- The main blade of a folding knife: a straight edge of at least 35 mm, for general cutting. The same blade, turned over, serves the other end.
- Datum: pivot axis; on the open blade x runs to the tip, y to the back.
- Pivot pin 2.4 mm; slot 3.0 mm wide.
- A spring presses with about 180 N. Open, its flat underside lies at y = 3.6 and its end face at x = 4.5, up to y = 6.5. It may be lifted 0.7 mm.
- Shut, the blade rests on the same underside, which runs nearly flat for 14 mm inward from the pivot.
- A smaller blade from the other end, pivoted 77 mm away, then fills the far half of the slot. Its back lies 11.6 mm below the line of pivots, and a nail must reach past it. The near wall is cut away beside the blade.
- The handle's belly lies 8.4 mm below that line at mid-length and 7.3 mm at 61 mm inward. Edge and point stay inside it.
- 100 N anywhere on the edge. Wet wood.
- 100,000 a year.

Stainless 420 at 55 HRC keeps an edge and resists damp. The blank is ground to 2.96 mm at the tang, and its 2.5 mm hole is drilled, being narrower than the steel is thick.

Flats 3.6 mm from the pivot hold the blade open and shut. The round end, at 4.25 mm, lifts the spring by 0.65 mm between them. The shoulder is undercut at its foot, so it meets the spring's end 6.5 mm from the pivot. With 100 N at the tip, 61 mm out, it carries 940 N.

To share the slot, the blade is ground to one side, 1.5 mm thick at the root, and bends 0.7° away from its neighbour into the cut-away wall.

A kick 13 mm from the pivot rests on the spring and keeps the 44 mm edge about 1 mm off it. It also holds the tall back far enough out that the nail nick shows some 2 mm past the smaller blade.

CAD program (CadQuery, mm):

```python
"""Sheepfoot blade."""

import cadquery as cq
from math import radians, sqrt, tan

SLOT = 3
PLAY = 0.04  # beside tangs and springs: the pivots are riveted over a shim
TANG_T = SLOT - PLAY
PIVOT_HOLE = 2.5
SPINE, SHOULDER = 6.5, 4.5
TANG_FLAT, TANG_R, TANG_CORNER, HOLLOW = 3.6, 4.25, 0.5, (4, -3)  # flats hold open and shut, the round end lifts the spring
RELIEF = 0.3  # the shoulder's foot is undercut both ways: the spring bears behind the pivot and turns the blade against its stop
EDGE_ANGLE, KICK_R, CHOIL_R = 20, 1.5, 0.8
ROOT_T, HEEL_T, TIP_T = 1.5, 0.65, 0.25  # what the flat grind leaves: the back at the plunge, and the edge before it is sharpened
PLUNGE_ANGLE, PLUNGE_R, PLUNGE_STEP = 50, 0.5, 0.1  # on the side of the crink the plunge all but fades at the back
NICK_R, NICK_DEPTH, NICK_ANGLE = 40, 0.55, 22
KICK, CHOIL, PLUNGE, HEEL = 13.1, (15.3, -2.5), 16, (16.8, -4.3)
NOSE = [(38, SPINE), (49.6, 5.7), (58.1, 0), (61, -7.2)]
NICK, NICK_SIDE = (37.9, 5.4), 1
SHUT, CRINK = 8.5, 0.7

# The blade's middle plane, which lies to one side of the tang and bends further that way at the plunge.
crinked = cq.Plane(
    cq.Location((PLUNGE, 0, PLUNGE_STEP + ROOT_T / 2), (0, 1, 0), CRINK) * cq.Location((-PLUNGE, 0, 0))
)


def flank(face):
    """The upper (1) or lower (-1) flat-ground side, from the back at the plunge: y toward the tip, z out of the blade."""
    corners = [(PLUNGE, SPINE, ROOT_T), (*HEEL, HEEL_T), (*NOSE[-1], TIP_T)]
    back, heel, tip = (crinked.toWorldCoords((x, y, face * t / 2)) for x, y, t in corners)
    out = (heel - back).cross(tip - back) * face
    return cq.Plane(back, cq.Vector(1, 0, 0).cross(out), out)


length = NOSE[-1][0]

# blade outline
lever = sqrt(TANG_R**2 - TANG_FLAT**2)
flat = [(-lever, TANG_FLAT), (SHOULDER + RELIEF, TANG_FLAT - RELIEF)]  # on the spring when open
shut = cq.Plane.XY().rotated((0, 0, -SHUT))
rest = [
    shut.toWorldCoords((x, -TANG_FLAT)).toTuple()[:2]
    for x in (-lever, -lever / 2, KICK - KICK_R, KICK + KICK_R)
]  # on it when shut
knife = (
    cq.Workplane("XY", origin=(0, 0, -TANG_T))
    .moveTo(*flat[0])
    .lineTo(*flat[1])
    .lineTo(SHOULDER, SPINE)
    .lineTo(*NOSE[0])
    .tangentArcPoint(NOSE[1], relative=False)
    .tangentArcPoint(NOSE[2], relative=False)
    .tangentArcPoint(NOSE[3], relative=False)
    .lineTo(*HEEL)
    .lineTo(*CHOIL)
    .lineTo(*rest[3])
    .lineTo(*rest[2])
    .lineTo(*HOLLOW)
    .lineTo(*rest[1])
    .lineTo(*rest[0])
    .threePointArc((-TANG_R, 0), flat[0])
    .close()
    .moveTo(0, 0)
    .circle(PIVOT_HOLE / 2)
    .extrude(2 * TANG_T)
)
for points, radius in (([rest[0], *flat], TANG_CORNER), ([*rest[1:], HOLLOW], KICK_R), ([CHOIL], CHOIL_R)):
    corners = [
        knife.edges("|Z").edges(cq.selectors.NearestToPointSelector((*p, 0))).val() for p in points
    ]
    knife = knife.newObject(corners).fillet(radius)

# only the crinked blade reaches below the tang
knife = knife.cut(
    cq.Workplane("XY")
    .box(length, length, SLOT, centered=(False, True, False))
    .translate((PLUNGE + 1 - length, 0, -SLOT))
)

# flat grind
for face in (1, -1):
    side = flank(face)
    wheel = (
        cq.Workplane(cq.Plane(side.origin, side.yDir, side.xDir))
        .workplane(offset=-length)
        .polyline([(0, 0), (length, 0), (length, 2 * SLOT), (-2 * SLOT / tan(radians(PLUNGE_ANGLE)), 2 * SLOT)])
        .close()
        .extrude(2 * length)
        .edges(cq.selectors.NearestToPointSelector(side.origin.toTuple()))
        .fillet(PLUNGE_R)  # its dressed corner leaves the plunge
    )
    knife = knife.cut(wheel)

# edge bevels
rise = 4 * tan(radians(EDGE_ANGLE))
heel = crinked.toWorldCoords(HEEL)
edge = crinked.toWorldCoords(NOSE[-1]) - heel
bevels = (
    cq.Workplane(cq.Plane(heel - edge * 0.01, crinked.zDir * -1, edge))
    .center(0, -0.02)
    .polyline([(0, 0), (-rise, 4), (-rise, -1), (rise, -1), (rise, 4)])
    .close()
    .extrude(1.04 * edge.Length)
)
knife = knife.cut(bevels)

# nail nick: the wall that the nail pulls on, from the middle of its lip
side = flank(NICK_SIDE)
drop = (cq.Vector(*NICK, 0) - side.origin).dot(side.zDir) / side.zDir.z
lip = cq.Vector(*NICK, -drop)
nick = (
    cq.Workplane(cq.Plane(lip, cq.Vector(0, 1, 0).cross(side.zDir), cq.Vector(0, -1, 0)))
    .transformed(rotate=(-NICK_ANGLE, 0, 0))
    .center(0, NICK_R - NICK_DEPTH)
    .circle(NICK_R)
    .extrude(2)
)
knife = knife.cut(nick)

result = knife
```
